Top plate of the cap on a UV robot's lamp column, about 1.3 m above the floor. Origin at the column axis, x rearward, mm.

Below it hangs a stainless rim of 250 outside diameter. Five stainless pillars, 10 thick, stand under it on a 112 radius and carry it. Five soft lamp boots, 42 across, press on its underside on an 84 radius at 36°, 108°, 180°, 252° and 324°, so keep the metal over them flat and closed.

On top:
- a camera post with an 84 wide foot, under 1 kg, with M4 threads from below on a 23 radius at 0°, 120° and 240°; its leads come up through a 26 mm way in the middle;
- a radio link with M3 threads from below at (−84, ±30) and a 9 mm cable spigot at (−50, 0).

A 50 N sideways push can meet the edge. Staff wipe it with chlorine disinfectant, and hands touch the edge. Ten a year.

Everything this plate carries is fixed from below, so its upper face has no screw heads and wipes clean. It is a flat disc of stainless 304, laser cut, and both rim and pillars weld to it. Chlorine that dries on 304 can pit it, first in the crevices round the post's foot and the link, so staff must wipe the plate with water after the disinfectant.

The diameter is 250 mm, flush with the rim, so the weld runs along one corner and can be dressed. At 2 mm thick it weighs about 0.77 kg.

The openings stay away from the lamp boots. A 26 mm hole in the middle continues the way for the leads, and three 4.5 mm holes on a 23 mm radius lie under the camera post's foot, which covers them. Two 3.4 mm holes hold the radio link, and a 9.5 mm hole takes its spigot. The outline is broken by 0.2 mm on both faces, because hands touch the edge. The lower edge of the 26 mm hole is broken by 0.2 mm too, because an edge left as cut can chafe the leads.

The model, in CadQuery:

```python
"""Cap disc."""

import cadquery as cq

EDGE = 0.5
EDGE_BREAK = 0.2  # ground on the outline, on both faces, and on the lower edge of the leads' way
WAY_D = 26
SPIGOT_D = 9
CAP_D = 250
CAP_T = 2
LINK_X = -84
LINK_SCREW_Y = 30
LINK_LEAD_X = -50
DOME_SCREW_R = 23
CLEAR = {2: 2.4, 2.5: 2.9, 3: 3.4, 4: 4.5, 5: 5.5, 6: 6.6, 8: 8.4}

LINK_SCREWS = [(LINK_X, -LINK_SCREW_Y), (LINK_X, LINK_SCREW_Y)]


disc = (
    cq.Workplane("XY")
    .circle(CAP_D / 2)
    .circle(WAY_D / 2)
    .polarArray(DOME_SCREW_R, 0, 360, 3)
    .circle(CLEAR[4] / 2)
    .pushPoints(LINK_SCREWS)
    .circle(CLEAR[3] / 2)
    .pushPoints([(LINK_LEAD_X, 0)])
    .circle((SPIGOT_D + EDGE) / 2)
    .extrude(CAP_T)
)
disc = disc.edges(cq.selectors.RadiusNthSelector(-1)).chamfer(EDGE_BREAK)
disc = disc.faces("<Z").edges(cq.selectors.RadiusNthSelector(-2)).chamfer(EDGE_BREAK)  # spares the leads

result = disc
```
